An axle joins a robot vacuum's drive wheel to its last gear through a plain bush. Measure from the bush's wheel-side face, in millimetres, positive toward the gear.

- Bush: bore 6.0, from 0 to 10, oil-filled bronze.
- Wheel hub, in ABS: bore 5.86 from -10.6 to -4.3. Before it lies a hexagonal pocket, 9.1 across flats, from -14.1 to -10.6. Nothing may stand out of the pocket.
- Gear, in nylon: bore 4.92 from 10.3 to 18.3. It must stop at 10.3, clear of the bush. The case's wall is at 18.6.
- Torque 0.5 N m at peak, both ways. The wheel carries 14.4 N at -4.1.
- 81 rpm, near damp floors.
- Fitted from the wheel's side.
- 600,000 a year.

At 600,000 a year, a stepped pin with a hexagonal head is a job for cold heading: little waste, and two blows and a trim form the head. I use C10C steel, zinc plated against damp.

The hexagon, 9 mm across flats and 3 mm thick, takes the torque into the soft ABS hub. A round press fit alone could creep loose there. It sits 0.5 mm below the pocket's mouth. The shank is 5.92 mm in diameter: a light press in the hub and 0.08 mm of running play in the bush.

Beyond the bush it drops to 5 mm through a short cone that ends at 10.3, which stops the gear at the right depth. The tip is knurled after heading so that it bites into the nylon, and its end is bevelled to start straight. At 0.5 N m the 5 mm end sees 16 × 500 / (π × 125) = 20 MPa in shear, far below what the steel bears.

The model, in FreeCAD:

```python
"""Wheel axle. +Z points toward the gear; the bush's wheel-side face, from which the brief measures, lies at z = -6.5."""

import FreeCAD as App
import Part
from FreeCAD import Vector
from math import cos, pi, sin

PLANE_C = (8.1, 11.8)
AXLE_STEP = 3.8


def hexagon(across, z):
    radius = across / 2 / cos(pi / 6)
    points = [Vector(radius * cos(i * pi / 3), radius * sin(i * pi / 3), z) for i in range(6)]
    return Part.Face(Part.makePolygon(points + points[:1]))


def spin(section):
    """Revolves a section in radius and height about the Z axis."""
    points = [Vector(r, 0, z) for r, z in section]
    face = Part.Face(Part.makePolygon(points + points[:1]))
    return face.revolve(Vector(0, 0, 0), Vector(0, 0, 1), 360)


axle = spin([(0, -17.1), (2.96, -17.1), (2.96, AXLE_STEP - 0.5), (2.5, AXLE_STEP), (2.5, PLANE_C[1] - 0.6), (2.2, PLANE_C[1] - 0.3), (0, PLANE_C[1] - 0.3)])
head = hexagon(9, -20.1).extrude(Vector(0, 0, 20.1 - 17.1))
axle = axle.fuse(head).removeSplitter()

result = axle
Part.show(result)
```
